A robot's mast foot must be braced sideways to the chassis walls, one brace on each side of each of two feet: 800 a year. Measure from the foot's side face and the top of the floor plate. The foot is a steel hollow section, 200 mm high. The wall is a steel plate parallel to that face, 139 mm away and at least 60 mm high. The floor plate between them is 5 mm thick and may be slotted. When a tote snags at the top shelf, each foot sees a sideways moment of 180 N m, shared by its two braces. The chassis is hand-welded without large fixtures, then powder-coated.

Each brace takes 90 N m at the foot, and the moment falls toward the wall. A plate on edge that tapers the same way suits this: 75 mm high at the foot, 40 mm at the wall. In 5 mm S235 the tall end has 5 x 75² / 6 = 4,690 mm³, so it sees 19 MPa. The low end stays at least 20 mm below the top of the wall, which leaves room for the weld.

It is laser-cut flat, with no bend. One 20 mm tab, 70 mm from the foot, stands in a slot of the floor plate and sets the brace square, so the welder needs only a clamp. The tab is 4 mm deep and doesn't come through the plate.

The part in CadQuery (millimetres):

```python
"""Gusset.

x = 0 is the middle of the foot, whose side face lies at x = 30. z = 0 is the ground, and the top of the floor plate lies at z = 30.
"""

import cadquery as cq

PLATE = 5
FLOOR_Z0 = 25
FLOOR_Z = FLOOR_Z0 + PLATE
TAB = 20
TAB_H = 4
GUSSET_TAB_X = 100
CASTOR_X = 236
BRIDGE_X = 67
BAY_X = CASTOR_X - BRIDGE_X
FOOT_W = 60


def tabs(*spots):
    """Tabs under a plate that stands on the floor plate."""
    return (
        cq.Workplane("XZ")
        .pushPoints([(u, FLOOR_Z - TAB_H / 2) for u in spots])
        .rect(TAB, TAB_H)
        .extrude(PLATE / 2, both=True)
    )


x0, x1 = FOOT_W / 2, BAY_X
result = (
    cq.Workplane("XZ")
    .polyline([(x0, FLOOR_Z), (x1, FLOOR_Z), (x1, 70), (x0 + 12, 105), (x0, 105)])
    .close()
    .extrude(PLATE / 2, both=True)
    .edges("|Y")
    .edges(cq.selectors.NearestToPointSelector((x0 + 12, 0, 105)))
    .fillet(10)
    .union(tabs(GUSSET_TAB_X))
)
```
